Between a toy's motor and its drive shaft, one idler with two sets of module 0.5 teeth turns free on a fixed 2 mm steel pin, in grease, at about 2,260 rpm. Heights count from the boss it rests on: the motor's 8-tooth acetal pinion stands 10.5 mm away from 4.1 to 10 mm and must drive 34 teeth, while 9 teeth must drive a 37-tooth acetal gear 11.5 mm away, whose teeth lie from 0.5 to 3.3 mm and whose hub rises to 4.7 mm. Both neighbours have their teeth shifted by 0.4 modules, the pinion outward and the gear inward; the gearbox cover is at 10.1 mm, and a motor stall puts 18 mN m on the part.

The heights of the neighbours settle the order: small teeth below, large ones above. The 9 teeth run from 0 to 5.2 mm, and the 34 teeth from 5 to 7.6 mm, which clears the other gear's hub by 0.3 mm.

Nine teeth would be badly undercut, so I shift them outward by 0.4 modules; the 34 are shifted inward by as much. Both shifts balance those of the mating gears and keep the given distances. At a stall the small teeth carry 18 / 2.25 = 8 N.

Both neighbours are acetal, so this one is PA6, moulded in one piece so that the two rings can't slip on each other. The bore is 2.15 mm, free on the pin, with about 0.7 mm of wall under the small teeth. A recess thins the large wheel's web to 1.4 mm. The hub goes up to 9.2 mm for a longer bearing and leaves 0.9 mm under the cover for the gate's stub.

The part in CadQuery (millimetres):

```python
"""Compound gear. Runs free on its pin, the pinion below."""

import math
import cadquery as cq

DRAFT = math.tan(math.radians(0.8))
PIN_DRAFT = math.tan(math.radians(0.55))
RUNNING_D = 2.15
MODULE, BACKLASH = 0.5, 0.1
COMPOUND_TEETH = 34
SMALL_TEETH = 9
SPUR_SHIFT = 0.4
COVER_Z = 44.2
COMPOUND_Z = 34.1
COMPOUND_H = COVER_Z - COMPOUND_Z - 0.9  # room over the hub for the gate's stub


def turned(profile):
    """A solid of revolution from points (radius, height along the axis)."""
    return cq.Workplane("XZ").polyline(profile).close().revolve(360, (0, 0, 0), (0, 1, 0))


def pin(d, z, length, taper=0.0):
    """A round pin up from z, which narrows by taper on its way."""
    return turned([(0, z), (d / 2, z), (d / 2 - taper * length, z + length), (0, z + length)])


def bore(d, z0, z1, waist):
    """A shaft's hole with a lead-in at each end. It has its size at the height waist and draft from there."""
    at = lambda z, more=0: (d / 2 + more + abs(z - waist) * PIN_DRAFT, z)
    return turned([(0, z0 - 0.1), at(z0 - 0.1, 0.3), at(z0 + 0.25), at(waist), at(z1 - 0.25), at(z1 + 0.1, 0.3), (0, z1 + 0.1)])


PRESSURE = math.radians(20)


def tooth_angle(teeth, shift, r):
    """Half the angle that a tooth takes at the radius r."""
    pitch = MODULE * teeth / 2
    involute = lambda a: math.tan(a) - a
    return (MODULE * (math.pi / 2 + 2 * shift * math.tan(PRESSURE)) - BACKLASH / 2) / (2 * pitch) + involute(PRESSURE) - involute(math.acos(min(pitch * math.cos(PRESSURE) / r, 1)))


def gear_face(teeth, shift, z=0):
    """A spur gear's outline at the height z, with a tooth along x; small pinions have shortened tips."""
    pitch = MODULE * teeth / 2
    root, tip = pitch + MODULE * (shift - 1.25), pitch + MODULE * (1 + shift - (0.25 if shift > 0 else 0))
    foot = max(pitch * math.cos(PRESSURE), root + 0.15)
    at = lambda r, a: (r * math.cos(a), r * math.sin(a))
    half = tooth_angle(teeth, shift, foot)
    step = 2 * math.pi / teeth
    face = cq.Workplane("XY", origin=(0, 0, z)).moveTo(*at(foot, -half))
    for k in range(teeth):
        mid = k * step
        flanks = [[at(r, mid + way * tooth_angle(teeth, shift, r)) for r in (foot, 0.55 * foot + 0.45 * tip, tip)] for way in (-1, 1)]
        face = (
            face.threePointArc(flanks[0][1], flanks[0][2])
            .lineTo(*flanks[1][2])
            .threePointArc(flanks[1][1], flanks[1][0])
            .lineTo(*at(root, mid + half + 0.05 / root))
            .lineTo(*at(root, mid + step - half - 0.05 / root))
        )
        if k < teeth - 1:
            face = face.lineTo(*at(foot, mid + step - half))
    return face.close()


gear = (
    gear_face(SMALL_TEETH, SPUR_SHIFT).extrude(5.2)
    .union(gear_face(COMPOUND_TEETH, -SPUR_SHIFT, 5).extrude(2.6))
    .cut(turned([(2.35, 7.7), (2.4, 6.4), (6.5, 6.4), (6.6, 7.7)]))
    .union(pin(4.7, 7, COMPOUND_H - 7, DRAFT))
    .cut(bore(RUNNING_D, 0, COMPOUND_H, 5))
)

result = gear
```
